- Two of these close round the joint where a drone's leg strut meets its skid; there are four joints.
- Skid: carbon tube, 16 mm outside, running straight through.
- Strut: carbon tube, 20 x 17 mm, square to the skid. It ends 11 mm above the skid's axis.
- The ground is 14 mm below the skid's axis.
- In a hard landing on one side, each joint takes about 360 N, mostly along the strut.
- It must grip both tubes without drilling them.
- Mud, rain, -10 to 40 °C.
- 2,400 halves a year; one shape for both halves is wanted, to save tooling.

At 2,400 a year one small mould pays, and glass-filled nylon takes mud and knocks. The joint splits in the plane of both tubes, so each half draws straight from the mould with 1.5° of draft.

Walls are 3 mm. The shell reaches 42 mm along the skid and 42 mm up the strut. Round the skid it is 11 mm in radius, which keeps it 3 mm off the ground.

The strut's outer edge stops on a 45° seat 1 mm wide, so the landing load does not rely on grip alone. The pressure on that edge needs a test. The halves stand 0.4 mm apart, so the screws squeeze the tubes before the plastic meets.

Each half has two bosses, 16 mm either side of the strut's axis: one rises 6 mm from the tubes' plane and has a 4.2 mm clearance hole, the other rises 12 mm and has a 3.4 mm pilot for a tapping screw. Turned to face each other, two identical halves match.

CAD program (build123d, mm):

```python
"""Tee half. Two of these close on skid (along X) and strut (along Y)."""

import math
from build123d import *

STRUT_D = 20
SKID_D = 16
TEE_WALL, TEE_L, TEE_H, TEE_GAP, TEE_DRAFT = 3, 42, 42, 0.4, 1.5
TEE_SCREW, TEE_BOSS_D, TEE_PIN_DRAFT = (16, 14), 9.6, 0.6
TEE_BOSSES = [(1, 6, 4.2), (-1, 12, 3.4)]  # side, height, hole: the screw's seat, and the pilot for the other half's screw
STRUT_FOOT = 11  # the strut ends so far over the skid's axis
MIN = (Align.CENTER, Align.CENTER, Align.MIN)


def tan(degrees):
    return math.tan(math.radians(degrees))


def turned(outline, axis=Axis.Z):
    """A solid of revolution from (radius, height) points about Z, or from (station, radius) points about X."""
    with BuildPart() as part:
        with BuildSketch(Plane.XZ):
            with BuildLine():
                Polyline(*outline, close=True)
            make_face()
        revolve(axis=axis)
    return part.part


def tee_hollows():
    """The seats of skid and strut, and the screws' holes."""
    seat = STRUT_D / 2
    with BuildPart() as hollows:
        Cylinder(SKID_D / 2, 3 * TEE_L, rotation=(0, 90, 0))
        add(turned([(0, TEE_WALL), (seat - 1, TEE_WALL), (seat - 1, STRUT_FOOT - 1), (seat, STRUT_FOOT), (seat, 2 * TEE_H), (0, 2 * TEE_H)]), rotation=(-90, 0, 0))
        for side, high, hole in TEE_BOSSES:
            with Locations((side * TEE_SCREW[0], TEE_SCREW[1])):
                Cone(hole / 2, hole / 2 - high * tan(TEE_PIN_DRAFT), high, align=MIN)
    return hollows.part


low = TEE_GAP / 2
with BuildPart() as tee:
    Cylinder(SKID_D / 2 + TEE_WALL, TEE_L, rotation=(0, 90, 0))
    Cylinder(STRUT_D / 2 + TEE_WALL, TEE_H, rotation=(-90, 0, 0), align=MIN)
    for side, high, _ in TEE_BOSSES:
        with BuildSketch(Plane.XY.offset(low)):
            with Locations((side * TEE_SCREW[0], TEE_SCREW[1])):
                Circle(TEE_BOSS_D / 2)
        extrude(amount=high - low, taper=TEE_DRAFT)
    with BuildSketch(Plane.XY.offset(low)):  # drafts the three ends
        with Locations((0, TEE_H)):
            Rectangle(TEE_L, 2 * TEE_H, align=(Align.CENTER, Align.MAX))
    extrude(amount=STRUT_D, taper=TEE_DRAFT, mode=Mode.INTERSECT)
    with BuildSketch(Plane.YZ):  # the strut's shell runs out into the skid's
        with BuildLine():
            Polyline((-1, SKID_D / 2 + TEE_WALL), (STRUT_FOOT, STRUT_D / 2 + TEE_WALL + 0.2), (-1, STRUT_D), close=True)
        make_face()
    extrude(amount=TEE_L, both=True, mode=Mode.SUBTRACT)
    add(tee_hollows(), mode=Mode.SUBTRACT)

result = tee.part
```
